The turntable carries a camera head on a bracket's deck and lets it pan 270 degrees. From the pan axis at the deck's face (z up, x to the camera's front), it runs in two ball bearings, 17 mm bore from z = 0 to -5 (inner ring 19.9 mm outside) and 15 mm bore from -11 to -16, under a 0.63 N m tilting moment, or 57 N a bearing; a 10-tooth pinion of module 0.6, shifted +0.5, turns it with up to 0.26 N m from 20.4 mm away and ends at z = 2.8, and 3 mm high stops stand on either side of the pinion, which is straight behind the camera in mid-pan, at radius 21.2 to 24.2 and leave 300 degrees free between them. The cap above has three screw bosses ending at z = 7 on radius 22.5, at 90, 210 and 330 degrees from x, and a 2 mm key at the rim, at 180 degrees, inside a 55 mm skirt; a 24.7 mm gear turns close above from y = 6.5 to 9.2, its axis along y at x = -2.1 and z = 17.7, a 9.8 x 4.5 mm plug must pass down the middle, rain may get in, a collar is screwed on below, and 30,000 are made a year.

Wheel, stop, spindle and wire passage all turn together, so they are one moulding. Glass-filled nylon gives the thin spindle stiffness and makes a fair greased gear.

- The distance asks for 2 x 20.4 / 0.6 - 10 = 58 teeth. They hang under a disc, 1.6 mm thick outside the wheel, with a lug of 30 degrees for the stops.
- The spindle's shoulder is 19.2 mm across, so it stands on the upper inner ring only. The journals are drafted to leave the mould; six parallel lands, 12 degrees wide, carry each ring with 0.03 mm of play.
- The wire way is 11 x 5.7 mm at its narrowest. A closed dam, 1.8 mm high, keeps water on the disc out of it, and notches let the water off the rim.
- Screw heads sit in wells, or they would strike the pinion. A shallow hollow clears the gear above.
- Pockets beside the wire way keep the spindle's walls thin.

CAD program (CadQuery, mm):

```python
"""Turntable. Carries the cap: a disc with the pan wheel, the stop lug and the hollow spindle, whose shoulder stands on the upper bearing."""

import cadquery as cq
from math import acos, cos, degrees, radians, sin, tan

DRAFT = 0.7
PLAY = 0.15  # a side, between mouldings that sit in each other
LEAD_IN = 0.3
INSIDE_R = 0.8
SMALL_PILOT = 1.75
SMALL_CLEAR = 2.4
MODULE, PRESSURE_ANGLE, SHIFT, BACKLASH = 0.6, 20, 0.5, 0.13
WHEEL_TOOTH = (1.1, 1.25)  # addendum and dedendum, in modules
PAN_TEETH = 58
IDLER_WHEEL_TEETH = 40
IDLER_PINION_TEETH = 9
SECTOR_TEETH = 49
TILT_Z = 35
UPPER_BORE = 17
UPPER_TOP = 0
LOWER_BORE = 15
LOWER_TOP = -11
BEARING_W = 5
RING_SHOULDER = 1.1
JOURNAL_DRAFT, LAND_COUNT, LAND_ANGLE, LAND_H = 1.5, 6, 12, 0.1
SPINDLE_PLAY = 0.03
TABLE_R, TABLE_Z, TABLE_WEB, TABLE_NOTCH = 27.2, (3.6, 5.2), 2.6, (1.3, 6)
TABLE_SCREW_R = 22.5
TABLE_SCREW_ANGLES = (90, 210, 330)
KEY_W = 2
TABLE_PAD_D, TABLE_PAD_Z, TABLE_WELL_D = 7, (5.5, 7), 4.7
WIRE_WAY, DAM_T, DAM_H = (11, 5.7), 1.1, 1.8  # passes the motor's plug
SPINDLE_END, SPINDLE_SCREW_Y, SPINDLE_THREAD = -17, 5.1, 7
SPINDLE_SCREW_X = 0.8  # off centre, so that the collar fits one way only
SPINDLE_POCKET_R = 6.8
SPINDLE_POCKET_Y = 4.4
PAN_TEETH_Z, PAN_RIM_R = 0.4, 14.6
LUG_ANGLE = 30
STOP_R = (21.2, 24.2)
STOP_CLEAR = 0.6
IDLER_Z = (-15.5, -13.5, -9.2, -6.5, -4.7)  # the idler, whose wheel is the gear above, along -y: outer journal, pinion, wheel, inner journal, end
IDLER_BEARING = -97


def polar(r, angle):
    return r * cos(radians(angle)), r * sin(radians(angle))


def slope(length, angle=DRAFT):
    return abs(length) * tan(radians(angle))


IDLER_AT = polar(MODULE * (SECTOR_TEETH + IDLER_PINION_TEETH) / 2, IDLER_BEARING)
TABLE_SCREWS = [polar(TABLE_SCREW_R, angle) for angle in TABLE_SCREW_ANGLES]
SPINDLE_SCREWS = [(SPINDLE_SCREW_X, side * SPINDLE_SCREW_Y) for side in (1, -1)]


def rounds(places, d, start, end, draft=0):
    """Bosses or cored holes: d across at start, narrowing by the draft toward end."""
    return cq.Workplane("XY", origin=(0, 0, start)).pushPoints(places).circle(d / 2).extrude(end - start, taper=draft)


def pilot_holes(places, d, mouth, end):
    """Cored holes for tapping screws, d across at half their depth."""
    return rounds(places, d + slope(end - mouth), mouth, end, DRAFT)


def turned(profile, angle=360):
    """A ring or spigot round z, or a piece of one from +x on, from its (radius, z) corners."""
    return cq.Workplane("XZ").polyline(profile).close().revolve(angle, (0, 0, 0), (0, 1, 0))


def tooth_radii(teeth, shift):
    """Root and tip."""
    addendum, dedendum = WHEEL_TOOTH
    return MODULE * (teeth / 2 + shift - dedendum), MODULE * (teeth / 2 + shift + addendum)


def gear(teeth, shift, start, end):
    """Involute teeth with one tooth on +x."""
    pitch_r, pressure = MODULE * teeth / 2, radians(PRESSURE_ANGLE)
    base_r, (root_r, tip_r) = pitch_r * cos(pressure), tooth_radii(teeth, shift)
    thickness = MODULE * (radians(90) + 2 * shift * tan(pressure)) - BACKLASH / 2

    def half_angle(r):
        roll = acos(min(base_r / r, 1))
        return degrees(thickness / (2 * pitch_r) + tan(pressure) - pressure - tan(roll) + roll)

    flank = (root_r, (root_r + tip_r) / 2, tip_r)
    outline = cq.Workplane("XY", origin=(0, 0, start))
    for k in range(teeth):
        middle = 360 * k / teeth
        rising, falling = ([polar(r, middle + side * half_angle(r)) for r in flank] for side in (-1, 1))
        outline = outline.lineTo(*rising[0]) if k else outline.moveTo(*rising[0])
        outline = outline.threePointArc(rising[1], rising[2]).lineTo(*falling[2]).threePointArc(falling[1], falling[0])
    return outline.close().extrude(end - start)


def tooth_lead_in(teeth, shift, face, way):
    """Bevels the ends of the teeth at the face that enters the mesh; the teeth run along way (+1 or -1) from there."""
    tip_r = tooth_radii(teeth, shift)[1]
    return turned([(tip_r - 0.6, face), (tip_r + 0.3, face), (tip_r + 0.3, face + way * 0.45)])


def wire_way(margin=0):
    """The slot through the spindle, between its two screws."""
    return cq.Sketch().rect(WIRE_WAY[0] + 2 * margin, WIRE_WAY[1] + 2 * margin).vertices().fillet(1.6 + margin)


under, top = TABLE_Z
upper, lower = ((bore - SPINDLE_PLAY) / 2 for bore in (UPPER_BORE, LOWER_BORE))
tip, shoulder, mouth = lower - LAND_H - slope(LOWER_TOP - SPINDLE_END, JOURNAL_DRAFT), upper + RING_SHOULDER, top + DAM_H
flare = slope(mouth - SPINDLE_END)

# Pan wheel, disc and spindle
table = gear(PAN_TEETH, -SHIFT, PAN_TEETH_Z, under)
table = table.cut(tooth_lead_in(PAN_TEETH, -SHIFT, PAN_TEETH_Z, 1))
table = table.cut(turned([(0, PAN_TEETH_Z), (PAN_RIM_R, PAN_TEETH_Z), (PAN_RIM_R - 0.1, TABLE_WEB - 0.6), (PAN_RIM_R - 0.7, TABLE_WEB), (0, TABLE_WEB)]))
table = table.union(turned([
    (0, SPINDLE_END), (tip, SPINDLE_END), (lower - LAND_H, LOWER_TOP), (upper - LAND_H - slope(BEARING_W, JOURNAL_DRAFT), UPPER_TOP - BEARING_W),
    (upper - LAND_H, UPPER_TOP), (shoulder, UPPER_TOP), (shoulder + 0.1, TABLE_WEB - 0.8), (shoulder + 0.9, TABLE_WEB), (shoulder + 0.9, under),
    (TABLE_R, under), (TABLE_R, top - 0.5), (TABLE_R - 0.5, top), (0, top),
]))

# The drafted journals carry six parallel lands each, which the bearings' inner rings sit on
for r, start, end in ((upper, UPPER_TOP, UPPER_TOP - BEARING_W), (lower, UPPER_TOP - BEARING_W, SPINDLE_END)):
    land = turned([(r - 1, start), (r - 1, end), (r - LEAD_IN, end), (r, end + LEAD_IN), (r, start)], LAND_ANGLE)
    for k in range(LAND_COUNT):
        table = table.union(land.rotate((0, 0, 0), (0, 0, 1), 360 * k / LAND_COUNT - LAND_ANGLE / 2))

lug = turned([(STOP_R[0], STOP_CLEAR), (STOP_R[1], STOP_CLEAR), (STOP_R[1], under), (STOP_R[0], under)], LUG_ANGLE)
table = table.union(lug.rotate((0, 0, 0), (0, 0, 1), -LUG_ANGLE / 2))

# Wire way, with a closed dam round its rounded mouth, and the pockets that core the spindle
table = table.union(cq.Workplane("XY", origin=(0, 0, top)).placeSketch(wire_way(flare + DAM_T)).extrude(DAM_H))
table = table.cut(cq.Workplane("XY", origin=(0, 0, mouth)).placeSketch(wire_way(flare)).extrude(SPINDLE_END - mouth, taper=DRAFT))
table = table.newObject(table.faces(">Z").val().innerWires()[0].Edges()).fillet(0.6)
pockets = (
    cq.Sketch()
    .circle(SPINDLE_POCKET_R)
    .rect(UPPER_BORE, 2 * SPINDLE_POCKET_Y, mode="s")
    .vertices()
    .fillet(INSIDE_R)
)
table = table.cut(
    cq.Workplane("XY", origin=(0, 0, top))
    .placeSketch(pockets)
    .extrude(SPINDLE_END + SPINDLE_THREAD + 1.5 - top, taper=DRAFT)
)
table = table.cut(pilot_holes(SPINDLE_SCREWS, SMALL_PILOT, SPINDLE_END, SPINDLE_END + SPINDLE_THREAD))

# Wells for the cap's screws, whose heads pass over the pinion
table = table.union(rounds(TABLE_SCREWS, TABLE_PAD_D, top, TABLE_PAD_Z[1], draft=2))
table = table.cut(rounds(TABLE_SCREWS, TABLE_WELL_D, under, TABLE_PAD_Z[0]))
table = table.cut(rounds(TABLE_SCREWS, SMALL_CLEAR, *TABLE_PAD_Z))

# Hollow under the idler's wheel, the notch for the cap's key, and two that let water off the rim
table = table.cut(
    cq.Workplane("XZ", origin=(IDLER_AT[0], -(IDLER_Z[2] - 0.6), TILT_Z + IDLER_AT[1]))
    .circle(tooth_radii(IDLER_WHEEL_TEETH, -SHIFT)[1] + 0.8)
    .extrude(IDLER_Z[3] - IDLER_Z[2] + 1.2)
)
for angle, width in ((180, KEY_W + 2 * PLAY), (30, TABLE_NOTCH[1]), (290, TABLE_NOTCH[1])):
    notch = cq.Workplane("XY").box(2 * TABLE_NOTCH[0], width, 4 * top).translate((TABLE_R, 0, 0))
    table = table.cut(notch.rotate((0, 0, 0), (0, 0, 1), angle))

result = table
```
